Ten a year: the piece that joins a UV lamp and a small camera to a robot's wrist, side by side and facing the same way.

The wrist's face is z = 0, 66 mm across, with the holes of ISO 9409-1-50-4-M6. It has four M6 threads 9 mm deep on a 50 mm circle at 45°, a 6 mm dowel at (25, 0) that stands 7.5 mm proud, and a 31.5 mm bore 6 mm deep.

The lamp housing is 100 × 40 mm with 10 mm corner radii, centred at (18, 58). Two M4 threads, 10 mm deep, are 43 mm either side of its centre along x. Cooling slots are open in its back and need closing. The camera is 24 × 40 mm, centred at (−62, 50), with two M3 threads 6 mm deep, 10 mm either side along y.

A jammed tool can load it with 36 N m. Every gram counts against the arm's payload, and it is wiped daily.

Lamp and camera sit beside the wrist's axis, so a flat T-shaped plate reaches both. It is milled from 6061-T6 in two set-ups, because it needs countersinks on both faces and a raised boss.

The plate is 8 mm thick. Its stem is as wide as the wrist, 66 mm, and is weakest across two of the wrist screws. Without their 13.5 mm countersinks, taken as if they went right through, it has (66 − 2 × 13.5) × 8² / 6 = 416 mm³. At 36 N m that is 87 MPa, about a third of yield. The thickness also hides the 7.5 mm dowel, and M6 × 16 screws then reach 8 mm into the 9 mm threads.

A boss of 31.42 mm, 3 mm high, centres the plate in the wrist's bore, and the reamed 6 mm hole fixes its angle. The wrist screws are sunk from the front. Lamp and camera are held by screws sunk from the back, so both can be fitted on the bench before the plate goes on the arm. The wide end follows the lamp's outline and closes its slots. The plate is tumbled and painted black, but the boss, the reamed hole and the back where it lies on the wrist are masked: the boss has only 0.08 mm of play in its bore, and a 0.05 mm coat would make it 0.1 mm thicker.

The model, in CadQuery:

```python
"""Tool plate."""

import cadquery as cq

SLIP = 0.08
CLEARANCE = {2: 2.4, 2.5: 2.9, 3: 3.4, 4: 4.5, 5: 5.5, 6: 6.6, 8: 9}
FLANGE_D = 66
ISO_PCD, ISO_BORE, ISO_DOWEL = 50, 31.5, 6  # ISO 9409-1-50-4-M6
TOOL_PLATE, UV_AT, UV_BOX, UV_R, EYE_AT, EYE_BOX = 8, (18, 58), (100, 40, 42), 10, (-62, 50), (24, 40, 22)


def sunk(m):
    return CLEARANCE[m], round(2.24 * m + 0.1, 1), 90  # ISO 10642


ISO_PIN = (ISO_PCD / 2, 0)
UV_X, UV_Y = UV_AT
STEM = FLANGE_D / 2
UV_END, EYE_END = UV_X + UV_BOX[0] / 2, EYE_AT[0] - EYE_BOX[0] / 2
UV_NEAR, UV_FAR = UV_Y - UV_BOX[1] / 2, UV_Y + UV_BOX[1] / 2
EYE_NEAR, EYE_R = EYE_AT[1] - EYE_BOX[1] / 2, 3
UV_FIXINGS, EYE_FIXINGS = [(-43, 0), (43, 0)], [(0, -10), (0, 10)]
TOOL_PILOT = 3


def make_tool_plate():
    plate = (
        cq.Workplane("XY")
        .moveTo(-STEM, 0)
        .threePointArc((0, -STEM), (STEM, 0))
        .lineTo(STEM, UV_NEAR - UV_R)
        .tangentArcPoint((UV_R, UV_R))
        .lineTo(UV_END - UV_R, UV_NEAR)
        .tangentArcPoint((UV_R, UV_R))
        .lineTo(UV_END, UV_FAR - UV_R)
        .tangentArcPoint((-UV_R, UV_R))
        .lineTo(EYE_END + UV_R, UV_FAR)
        .tangentArcPoint((-UV_R, -UV_R))
        .lineTo(EYE_END, EYE_NEAR + EYE_R)
        .tangentArcPoint((EYE_R, -EYE_R))
        .lineTo(-STEM - UV_R, EYE_NEAR)
        .tangentArcPoint((UV_R, -UV_R))
        .close()
        .extrude(TOOL_PLATE)
    )
    pilot = cq.Workplane("XY").circle((ISO_BORE - SLIP) / 2).extrude(-TOOL_PILOT)
    plate = plate.union(pilot)

    front = cq.Workplane("XY", origin=(0, 0, TOOL_PLATE))
    plate = plate.copyWorkplane(front).polarArray(ISO_PCD / 2, 45, 360, 4).cskHole(*sunk(6))
    plate = plate.copyWorkplane(front).pushPoints([ISO_PIN]).hole(ISO_DOWEL)

    # The back faces -Z, with its local x along Y
    back = cq.Workplane("YX")
    uv_holes = [(UV_Y + y, UV_X + x) for x, y in UV_FIXINGS]
    eye_holes = [(EYE_AT[1] + y, EYE_AT[0] + x) for x, y in EYE_FIXINGS]
    plate = plate.copyWorkplane(back).pushPoints(uv_holes).cskHole(*sunk(4))
    return plate.copyWorkplane(back).pushPoints(eye_holes).cskHole(*sunk(3))


result = make_tool_plate()
```
